Nine joints in a prosthetic hand swing on hollow axles, each closed from its open end by a small screw. One screw should serve them all: 900 a year.
- The axle is 2.98 mm across, tapped M1.6 × 0.35, 5 mm deep. Its end lies level with the floor of a recess in the aluminium cheek.
- The recess is 0.8 mm deep and at least 3.9 mm across. The hole in its floor is 3 mm.
- The screw keeps axle and cheeks together. Loads across the joint do not reach it.
- It is seen, touched and wetted by sweat. It is undone for repairs with a plain screwdriver, after thread locker.

A head of 3.8 × 0.8 mm fills the recess without standing out and overlaps the 3 mm hole by 0.4 mm all round, so it holds the cheek as well as the axle. That is a wide, thin head for M1.6, so the screw is turned from bar. With no load across it, free-cutting stainless 303 would be strong enough, but the sulphur that makes it cut freely also lets the salt in sweat pit it, most of all in the crevice under the head. The bar must therefore be stainless 316: it cuts more slowly, but is as strong and stands sweat far better.

The length is 4 mm in a 5 mm thread, so the head seats before the tip does. Under the head a relief of 1.15 mm diameter runs for 1.1 mm, where a die could not finish the thread. About 2.6 mm of thread is left, seven turns. The slot is 0.5 mm wide and 0.4 mm deep, half of the head's height.

CAD program (OpenSCAD, mm):

```openscad
// Pivot screw.

$fn = 96;

HEAD_HEIGHT = 0.8;
SCREW_HEAD_D = 3.8;
PIVOT_SCREW_LENGTH = 4;
SLOT_WIDTH = 0.5;
SLOT_DEPTH = 0.4;
SMALL_THREAD = 1.6;
SCREW_RELIEF = [1.15, 1.1];

neck = SCREW_RELIEF[0];
relief = SCREW_RELIEF[1];

// A solid of revolution about z from corners [diameter, z].
module spin(outline) {
    rotate_extrude()
        polygon([for (p = outline) [p[0] / 2, p[1]]]);
}

difference() {
    spin([
        [0, HEAD_HEIGHT],
        [SCREW_HEAD_D - 0.3, HEAD_HEIGHT],
        [SCREW_HEAD_D, HEAD_HEIGHT - 0.15],
        [SCREW_HEAD_D, 0],
        [neck, 0],
        [neck, -relief],
        [SMALL_THREAD, -relief],
        [SMALL_THREAD, -PIVOT_SCREW_LENGTH + 0.25],
        [neck, -PIVOT_SCREW_LENGTH],
        [0, -PIVOT_SCREW_LENGTH]
    ]);
    translate([0, 0, HEAD_HEIGHT])
        cube([SCREW_HEAD_D + 1, SLOT_WIDTH, 2 * SLOT_DEPTH], center = true);
}
```
